A robot arm's hollow base is closed from below by a round cover, and this seal keeps coolant and oil out of that joint to IP67. The cover is 176 mm across and lies in a recess 178 mm across, over a 152 mm opening; six M4 screws stand on a 164 mm circle about the same centre, each inside a spacer ring of 7 mm outside diameter that holds the two faces 1 mm apart. The joint is static, the pressure inside may rise to 10 kPa, the cover may come off for service, and 3,000 seals are needed a year.

The spacer rings set a 1 mm gap, so the seal only has to fill it under a known squeeze. Closed-cell nitrile foam resists oil. At 1.5 mm thick it is pressed down by a third.

The ring is 177.2 mm outside, which drops into the 178 mm recess, and 150.8 mm inside, so it covers the whole land up to the opening. Six 7 mm holes fit round the spacers. Their circle lies midway across the ring and leaves 3.1 mm of foam on each side of every hole. Of that, 0.6 mm lies past the cover's edge on the outside and over the opening on the inside, so 2.5 mm is squeezed on each side and no screw interrupts the seal.

A flat ring with round holes is one stroke of a steel-rule die, which is cheap tooling for 3,000 a year.

The model, in CadQuery:

```python
"""Bottom gasket."""

import cadquery as cq

GASKET = 1
SQUEEZE = 0.5  # gaskets are cut from 1.5 closed-cell foam
LIMITER = (4.3, 7)
SOLE_D = 176
SOLE_PCD = 164
SOLE_OPENING = 152

thickness = GASKET + SQUEEZE

result = (
    cq.Workplane("XY")
    .circle(SOLE_D / 2 + 0.6)
    .circle((SOLE_OPENING - 1.2) / 2)
    .polarArray(SOLE_PCD / 2, 0, 360, 6)
    .circle(LIMITER[1] / 2)
    .extrude(thickness)
)
```
